- Closes a 25 mm hole in the side of a machine's base rail, and comes off for access.
- Datum: the centre of that hole.
- The rail has two M4 threads, 45 mm above and 45 mm below the datum, for button-head screws 10 mm long.
- The rail's flat face ends 56 mm above and 84 mm below the datum, where its corners begin to round.
- No load beyond a knock from a boot or a broom. Grinding dust and mopping water reach it.
- It is in plain view, beside painted steel.
- 60 a year.

Nothing loads this cover, so the least that stays flat and looks tidy is enough: 2 mm DC01 sheet, laser cut and powder coated. It needs no bend.

The plate is 70 mm wide and 108 mm high. The height puts 9 mm of metal beyond each screw's centre. It also stops 2 mm short of the rail's upper rounding, so the plate lies flat. The width laps the hole by 22.5 mm on each side. Corners of 3 mm radius leave nothing sharp to catch a boot or a broom.

The two holes are 4.5 mm, the normal clearance for M4, which takes up the jig's error between the two threads.

The model, in FreeCAD:

```python
"""Jack cover."""

import FreeCAD as App
import Part
from FreeCAD import Vector

CLEAR = {3: 3.4, 4: 4.5, 5: 5.5, 6: 6.6, 8: 9, 10: 11, 12: 13.5, 16: 17.5}
SKIN = 2  # thickness of the sheet
JACK_COVER = (70, 108)


def both(half, middle=0):
    return (middle - half, middle + half)


def flat_plate(w, h, t, r, holes, d):
    plate = Part.makeBox(w, h, t, Vector(-w / 2, -h / 2, 0))
    corners = [e for e in plate.Edges if e.BoundBox.ZLength > t / 2]
    plate = plate.makeFillet(r, corners)
    return plate.cut([Part.makeCylinder(d / 2, t + 2, Vector(x, y, -1)) for x, y in holes])


holes = [(0, y) for y in both(JACK_COVER[1] / 2 - 9)]
result = flat_plate(*JACK_COVER, SKIN, 3, holes, CLEAR[4])
Part.show(result)
```
